Upright filter cans, 238 mm in diameter, are each clamped to a stand at two heights. The clamp's front half exists: a strap 57 mm wide. Design its rear half, 240 a year.

Datum is the can's axis. The stand's flat face is 144.6 mm behind it. It has 9 mm holes for M8 at 81 mm either side and 23 mm above and below the clamp's middle; those bolts come from the stand's far side.

The strap's ears lie across the can's diameter, with M8 bolts at 138 mm either side. Keep your ears' faces 2.3 mm behind the diameter, because washers between the ears limit the draw to 1.4 mm. The next can's axis is 355 mm away to one side.

A full can weighs 60 kg, so each clamp holds 300 N by grip. Indoors; cans are taken out for service.

A half round that matched the can would need an exact radius. Two flat flanks forming a vee touch the can along two lines, 60° either side of the direction to the stand, and so centre it whatever its tolerance.

The bracket is one strip of 5 mm stainless 304, 76 mm wide, cut by laser and bent on the brake with 5 mm inner radii. It needs no paint, which the clamped can would rub off. From each ear the strip runs back beside the can, along the flank, then straight to a flat back with four 9 mm holes. All six holes are drilled after bending, because they lie only 4 to 5.5 mm from the bends, which would pull them out of round. The can stands 25.6 mm off the stand, which leaves room for the nuts inside the bracket. Through the stand's 10 mm plate and this strip, M8 x 25 bolts would end only 0.5 mm past their lock nuts, so M8 x 30 are asked of the stand's designer.

Each flank presses with twice one ear bolt's pull. With friction of 0.15, the flanks alone hold 300 N at 500 N per bolt. An M8 gives that easily; the strip's thickness comes from what the vee does to the legs. It pushes each leg outward, with 870 N at 83 mm from the back. Less what the ear's pull takes off, 54 N m is left at the leg's foot. In a 3 mm strip that makes about 480 MPa, and 304 yields at about 210. Its legs would spread so far that, even from a tight strap, the washers would stop the draw at about 150 N per bolt, where the flanks hold only 90 N. At 500 N per bolt the 5 mm strip sees 170 MPa, and the ears close by about 1.2 mm from a tight strap. But with a fixed stack of washers, the strap would take up part of the 1.4 mm before it is tight, and a can 1 mm under size would take up 1.8 mm. So the washers are chosen at each can: the fitter draws the strap just tight, measures the gap between the ears, and fits shim washers that are 1.4 mm thinner in all. The ears end at 152 mm, so neighbouring clamps stay clear.

The model, in build123d:

```python
"""Band bracket."""

import math
from build123d import *

X, Y, Z = Vector(1, 0, 0), Vector(0, 1, 0), Vector(0, 0, 1)
CUT = Mode.SUBTRACT
SIDES = (-1, 1)
CORNERS = [(i, j) for j in SIDES for i in SIDES]
CAN_X = -565
CAN_D = 238
BAND_T = 5  # the vee would spread 3 mm legs past their yield
BAND_BEND_R = 5
BAND_BOLT_Y = 138
BAND_EAR = 14
BAND_HOLE_D = 9
BAND_SHIMS, BAND_DRAW = 3.2, 1.4  # between the ears; washers are chosen at each can, to leave this draw from a tight strap
BAND_GAP = (BAND_SHIMS + BAND_DRAW) / 2
VEE_W = 76
VEE_ANGLE = 30
VEE_PLAY = 0.5
VEE_LEG_Y = 96
VEE_BOLT_Y = 81
VEE_BOLT_Z = 23
STAND_X = -385
STAND_TUBE = 50.8
STAND_PLATE_X = (STAND_X - STAND_TUBE / 2 - 10, STAND_X - STAND_TUBE / 2)


def polar(r, angle):
    return r * math.cos(math.radians(angle)), r * math.sin(math.radians(angle))


def holes(d, points, way, depth, mode=CUT):
    add([Solid.make_cylinder(d / 2, depth, Plane(p, z_dir=way)) for p in points], mode=mode)


def both(half):
    return -half, half


def along_z(sketch, z0, z1, mode=Mode.ADD):
    extrude((Plane.XY.offset(z0) * sketch).faces(), z1 - z0, dir=Z, mode=mode)


def bracket_folds():
    """Ear, cheek, flank and leg on each side of the back; the can lies in the vee of the flanks."""
    (run, rise), half = polar(1, VEE_ANGLE), BAND_T / 2
    square, slant = BAND_BEND_R + half, (BAND_BEND_R + half) * (1 - run) / rise
    cheek_y, leg_y = CAN_D / 2 + VEE_PLAY + half, VEE_LEG_Y + half
    cheek_x, leg_x = ((CAN_D / 2 + half - y * run) / rise for y in (cheek_y, leg_y))
    side = [BAND_BOLT_Y + BAND_EAR - cheek_y - square, (-90, BAND_BEND_R),
            cheek_x - BAND_GAP - half - square - slant, (VEE_ANGLE, BAND_BEND_R),
            (leg_x - cheek_x) / run - 2 * slant, (-VEE_ANGLE, BAND_BEND_R),
            STAND_PLATE_X[0] - CAN_X - half - leg_x - slant - square, (90, BAND_BEND_R)]
    return [*side, 2 * (leg_y - square), *side[::-1]]


def band_start(side):
    """The tip of a band's first ear, beside the gap."""
    return Vector(side * (BAND_GAP + BAND_T / 2), -BAND_BOLT_Y - BAND_EAR)


def band(side, folds, width):
    with BuildSketch() as section:
        with BuildLine():
            point, way = band_start(side), Y
            for step in folds:
                edge = JernArc(point, way, step[1] + BAND_T / 2, step[0]) if isinstance(step, tuple) else Line(point, point + way * step)
                point, way = edge @ 1, edge % 1
        trace(line_width=BAND_T)
    along_z(section.sketch, *both(width / 2))
    holes(BAND_HOLE_D, both(Y * BAND_BOLT_Y), X * side, BAND_GAP + BAND_T)


with BuildPart() as bracket:
    band(1, bracket_folds(), VEE_W)
    holes(BAND_HOLE_D, [(STAND_PLATE_X[0] - CAN_X, i * VEE_BOLT_Y, j * VEE_BOLT_Z) for i, j in CORNERS], -X, BAND_T)

result = bracket.part
```
